A robot's throwing arm is made of two of these pieces, joined end to end and turned 90 degrees to each other, so one robot needs two. Distances count from the pivot. The first piece stands on edge in the plane of the swing and bears on a flat seat 10 mm wide with round ends, which runs from 25 mm ahead of the pivot to 19 mm behind it. The second lies flat and carries a cup on its upper side, centred 204 mm behind the pivot, with a base strip that reaches from 194 to 214 mm. The drive stalls at 0.18 N m and swings at 500 degrees a second with a 2.7 g ball, so every gram at the far end counts.

Low weight and stiffness along the length point to wood: beech 2 mm thick, laser-cut with the grain lengthwise, at under 2 g a piece.

Each stick is 125 x 10 mm with round ends that match the seat. A slot 2.3 mm wide and 7 mm long in one end lets the two slide into each other crosswise and be glued. The overlap is 14 mm and the arm 250 − 14 = 236 mm long. It starts 25 mm ahead of the pivot and ends 211 mm behind it, under most of the cup's base strip.

On edge, the first stick sees 180 N mm / 33 mm³ = 5.4 MPa. The flat one is weaker. At stall the force at the cup is 0.18/0.204 = 0.88 N, and at the slot's root, 111 mm away, it gives 98 N mm / 5.1 mm³ = 19 MPa. Beech bears about 100 MPa.

CAD program (CadQuery, mm):

```python
"""Arm stick. x = 0 is its round foot, not the pivot: the foot lies 25 mm ahead of the pivot on the first stick, and 211 mm behind it on the second, whose slot points forward."""

import cadquery as cq

STICK_L, STICK_W, STICK_T = 125, 10, 2
PLAY = 0.3  # in mortises and halving slots
TENON_W = 8
ARM_LAP = 14


def stick(length, tenon=0, lap=0):
    """A craft stick along +x with a round tip. Its foot is round too, or has a tenon of that length behind x = 0; a halving slot takes half the lap from the tip."""
    body = cq.Workplane("XY").center(length / 2, 0).slot2D(length, STICK_W).extrude(STICK_T)
    if tenon:
        body = body.union(
            cq.Workplane("XY").box(STICK_W, STICK_W, STICK_T, centered=(False, True, False))
        ).union(
            cq.Workplane("XY").rect(2 * tenon, TENON_W).extrude(STICK_T)
        )
    if lap:
        body = body.cut(
            cq.Workplane("XY").center(length, 0).rect(lap, STICK_T + PLAY).extrude(STICK_T)
        )
    return body


result = stick(STICK_L, lap=ARM_LAP)
```
